Design the rearmost cross member of a patrol robot's frame. It holds up the rear guard.

- Datum: the beam's middle, on its axis; y runs across the robot.
- In front, two steel stubs, 30 mm square and level with the axis, end 15 mm ahead of it at y = ±90.
- Above, a 2 mm body sheet lies 15 mm over the axis. On it stand the guard's two feet, 22 mm across, at y = ±310. Each has a blind M8 thread from below, 14 deep.
- The body's side panels leave 649 mm between them.
- Load: 500 N forward or back on one foot, acting 121 mm above the axis, as when someone shoves the guard.
- The guard must come off with tools from below. Open to spray.
- 100 a year.

The stubs set the depth, so a 30 × 30 × 2 mm S235 tube fits them and welds on directly. Sawn to 648 mm, it just clears the side panels.

The foot overhangs the stub by 310 − 105 = 205 mm. 500 N there bends the tube with 103 N m, which is 55 MPa at the stub. The height of the load twists it with 61 N m, for about 19 MPa of shear. Both are low for this steel.

A screw through both walls would crush the tube when tightened. So at y = ±310 the upper wall has a 9 mm hole and takes the clamping alone, while the lower wall has a 15 mm hole that lets the 13 mm screw head and its key in from below.

On its own, the upper wall is too weak for the shove. The load tilts the foot with 500 N × 106 mm = 53 N m, or 1.9 kN at each side of the tube, 28 mm apart. Where the foot lifts, that force crosses 7.5 mm of bare wall from the screw head to the side, and bends some 28 mm of its length at about 380 MPa, against a yield of 235. So at each foot a steel plate 24 × 24 × 6 mm with a 9 mm hole is slipped in from the tube's end and welded under the upper wall, along its outer edge. That edge lies 2 mm inside the tube, which keeps the weld clear of the side panels. The plate leaves 2 mm of bare wall, at about 120 MPa, and an M8 × 20 screw reaches 10 mm into the foot.

The model, in CadQuery:

```python
"""Tail beam. Here x runs along the beam, which is the brief's y; z is up."""

import cadquery as cq

CLEAR = {3: 3.4, 4: 4.5, 5: 5.5, 6: 6.6, 8: 9, 10: 11}  # ISO 273 clearance holes
HEAD_ROOM = 15
GUARD_Y = 310
TUBE, TUBE_WALL, TUBE_R = 30, 2, 3
TAIL_BEAM_HALF = 324
PLATE, PLATE_T = 24, 6  # backs the upper wall under each foot of the guard


def rounded_bar(size, radius):
    return cq.Workplane("XY").box(2 * TAIL_BEAM_HALF, size, size).edges("|X").fillet(radius)


bolts = [(-GUARD_Y, 0), (GUARD_Y, 0)]

tube = rounded_bar(TUBE, TUBE_R).cut(rounded_bar(TUBE - 2 * TUBE_WALL, TUBE_R - TUBE_WALL))

plates = (
    cq.Workplane("XY")
    .workplane(offset=TUBE / 2 - TUBE_WALL - PLATE_T)
    .pushPoints(bolts)
    .rect(PLATE, PLATE)
    .extrude(PLATE_T)
)
bolt_holes = cq.Workplane("XY").pushPoints(bolts).circle(CLEAR[8] / 2).extrude(TUBE, both=True)
heads = cq.Workplane("XY").pushPoints(bolts).circle(HEAD_ROOM / 2).extrude(-TUBE)

result = tube.union(plates).cut(bolt_holes).cut(heads)
```
